When a truck's 160 kg battery is rolled out by hand, a sprung plunger must catch a lug on it before it tips; this part holds the plunger on a steel bulkhead. The plunger stands upright with its axis 32 mm from the bulkhead's face. Its M16 x 1.5 thread is 24 mm long under a hexagon that seats 29 mm above the lug's top, and its 10 mm pin shows 15 mm beyond the thread. The battery's flank passes 20 mm from the axis on the side away from the bulkhead. Count on a 1 kN pull along the bulkhead. 300 are needed a year.

The plunger needs its full thread held, and the lug must pass underneath. A 25 mm thickness does both: it takes all 24 mm of thread and leaves 4 mm over the lug, so the pin still reaches 10 mm down behind it.

The block is laser cut from S235 plate, 40 mm wide and 48 mm long, and its square end is welded to the bulkhead. The free end stops 16 mm past the axis, 4 mm short of the passing battery, and its corners are rounded to 14 mm so that nothing snags.

A 1 kN pull at 32 mm bends the welded end by 32 N m. On a section 40 mm wide and 25 mm thick that is 5 MPa. The hole is tapped in a jig.

The model, in build123d:

```python
"""Catch block."""

import math
from build123d import *

CUT = Mode.SUBTRACT


def sin(degrees):
    return math.sin(math.radians(degrees))


def tan(degrees):
    return math.tan(math.radians(degrees))


def symmetric(half):
    """A closed outline from its right half."""
    return [*half, *[(-p[0], *p[1:]) for p in reversed(half)]]


FRONT_Y = 947
BATTERY_Y = (565, 895)
CATCH_AT = (385, BATTERY_Y[1] + 20, 500)
CATCH_T = 25


def outline(points, plane=Plane.XY):
    """A face through corners (u, v), or (u, v, r) where the corner is rounded."""
    flat = [Vector(p[0], p[1]) for p in points]
    ends = []
    for k, p in enumerate(points):
        back, on = (flat[k - 1] - flat[k]).normalized(), (flat[(k + 1) % len(flat)] - flat[k]).normalized()
        r, half = p[2] if len(p) > 2 else 0, back.get_angle(on) / 2
        ends.append([flat[k] + back * (r / tan(half)), flat[k] + (back + on).normalized() * (r / sin(half) - r), flat[k] + on * (r / tan(half))] if r else [flat[k]])
    edges = []
    for before, here in zip([ends[-1], *ends], ends):
        if (here[0] - before[-1]).length > 1e-6:
            edges.append(Edge.make_line(before[-1], here[0]))
        if len(here) == 3:
            edges.append(Edge.make_three_point_arc(*here))
    face = Face(Wire(edges))
    return plane * (face if face.normal_at().Z > 0 else -face)


def pegs(d, points, length, plane=Plane.XY, mode=Mode.ADD):
    """Round bosses on the plane; a negative length runs behind it."""
    with Locations(*[plane.location * Pos(u, v, length / 2) for u, v in points]):
        Cylinder(d / 2, abs(length), mode=mode)


def holes(d, points, depth, plane=Plane.XY):
    pegs(d, points, depth, plane, CUT)


with BuildPart() as p:
    extrude(outline(symmetric([(20, -16, 14), (20, FRONT_Y - CATCH_AT[1])])), CATCH_T)
    holes(16, [(0, 0)], CATCH_T)

result = p.part
```
